The hand lever of a strap ratchet swings on two side plates, one above and one below the ratchet wheel. Both plates are the same part, and this is it. They turn freely on a 20 mm upright shaft. Two M6 screws, 44 and 64 mm from the shaft's axis on one line through it, clamp the plates onto 10 mm spacer posts. The lever rocks on the inner post, and the outer one limits it.

At a full pull the lever loads the outer post with 1,300 N, square to that line, and the inner post the opposite way. The two plates share this. On the far side of the shaft a fixed post, 18 mm across, stands 44 mm from the axis, and the plates swing 55 degrees past it. Outdoor use. Two go into each of 2,000 trucks a year, so 4,000.

Each plate gets half the outer post's load, 650 N, at 20 mm from the inner post, so it bends most there, with 13 Nm. The plate is about 25 mm wide at that point. In 3 mm thickness, less the screw's hole, this gives about 40 MPa, so S355 needs no hardening.

The outline follows the load: 34 mm wide round the shaft, tapering to 18 mm at the outer end, 9 mm beyond the last screw. On the far side it ends 17 mm from the axis, well short of the fixed post, which begins at 35. All corners are rounded.

The shaft's hole is 20.4 mm, so the plate turns freely with plating on it. The screw holes are 6.4 mm, a fine clearance for M6, which keeps the posts in place. With no bends and no left or right version, the part is laser cut, tumbled to take off the burrs, and zinc plated.

CAD program (OpenSCAD, mm):

```openscad
// Carrier.

$fn = 96;

SHAFT_D = 20;
CARRIER_T = 3;
CARRIER_HOLE = 6.4;
PAWL_X = 44;
STOP_X = 64;
PLAY = 0.4;  // of laser-cut holes on what they turn on

// corners, counterclockwise, and the fillet radius of each
CORNERS = [[17, -17], [17, 17], [-12, 17], [-STOP_X - 9, 9], [-STOP_X - 9, -9], [-12, -17]];
RADII = [15, 15, 15, 7, 7, 15];

function unit(v) = v / norm(v);

// arc of radius r that rounds the convex corner p between its neighbours a and b
function fillet(a, p, b, r) =
    let (
        u = unit(a - p),
        v = unit(b - p),
        half = acos(u * v) / 2,
        centre = p + unit(u + v) * r / sin(half),
        first = p + u * r / tan(half) - centre,
        start = atan2(first[1], first[0]),
        sweep = 180 - 2 * half,
        steps = ceil($fn * sweep / 360)
    )
    [for (i = [0:steps])
        let (angle = start + sweep * i / steps)
        centre + r * [cos(angle), sin(angle)]];

module rounded_polygon(points, radii) {
    n = len(points);
    polygon([
        for (i = [0:n - 1])
            each fillet(points[(i + n - 1) % n], points[i], points[(i + 1) % n], radii[i])
    ]);
}

linear_extrude(CARRIER_T)
    difference() {
        rounded_polygon(CORNERS, RADII);
        circle(d = SHAFT_D + PLAY);
        for (x = [-PAWL_X, -STOP_X])
            translate([x, 0])
                circle(d = CARRIER_HOLE);  // ISO 273 fine, for M6
    }
```
